Join a small stepper to the lift screw that stands on it: 0.11 N m, 300 a year. Heights are from the motor's face. The motor's 5 mm shaft ends at 24 mm, where the screw's 5 mm shank begins, and both have flats 0.5 mm deep. The motor's pilot rises to 1.6 mm. From 10 to 41.5 mm the joint turns inside a hollow hub with a 14 mm bore. For service, the motor's shaft must be released through the gap between 4 and 10 mm, the only place a key can reach. No other bearing locates the screw's lower end, so the joint has to hold it in line.

Since the motor alone locates the screw, the joint must be rigid. I turn one sleeve from 6061 and ream its 5 mm bore right through in one chucking, so both shafts share one axis.

It is 35 mm long, from 3 to 38 mm above the motor's face. That clears the pilot and holds 21 mm of motor shaft and 14 mm of screw shank, which butt inside.

One M3 set screw bears on each flat. The lower sits at 7 mm, in the gap under the hub, where a key reaches it. The upper, at 32 mm, is tightened before the screw goes into the hub. The outside is 12 mm: a 4 mm set screw standing on a flat 2 mm from the axis ends flush at 6 mm. That leaves 1 mm all round in the hub.

The model, in CadQuery:

```python
"""Lift coupling; z = 0 is its lower end, 3 mm above the motor's face. A set screw on each shaft's flat; the shafts butt inside it. The motor's screw lies below the hub, where a key reaches it."""

import cadquery as cq

COUPLING_L = 35
COUPLING_SCREWS = (4, 29)
SHANK_D = 5
COUPLING_D = 12


def ring(bore, outside, length, edge=0.3):
    """A sleeve with all four edges broken."""
    return (
        cq.Workplane("XY")
        .circle(outside / 2)
        .circle(bore / 2)
        .extrude(length)
        .edges("%CIRCLE")
        .chamfer(edge)
    )


screw_holes = (
    cq.Workplane("YZ", origin=(-COUPLING_D / 2, 0, 0))
    .pushPoints([(0, z) for z in COUPLING_SCREWS])
    .circle(3 / 2)
    .extrude(COUPLING_D / 2)
)

result = ring(SHANK_D, COUPLING_D, COUPLING_L).cut(screw_holes)
```
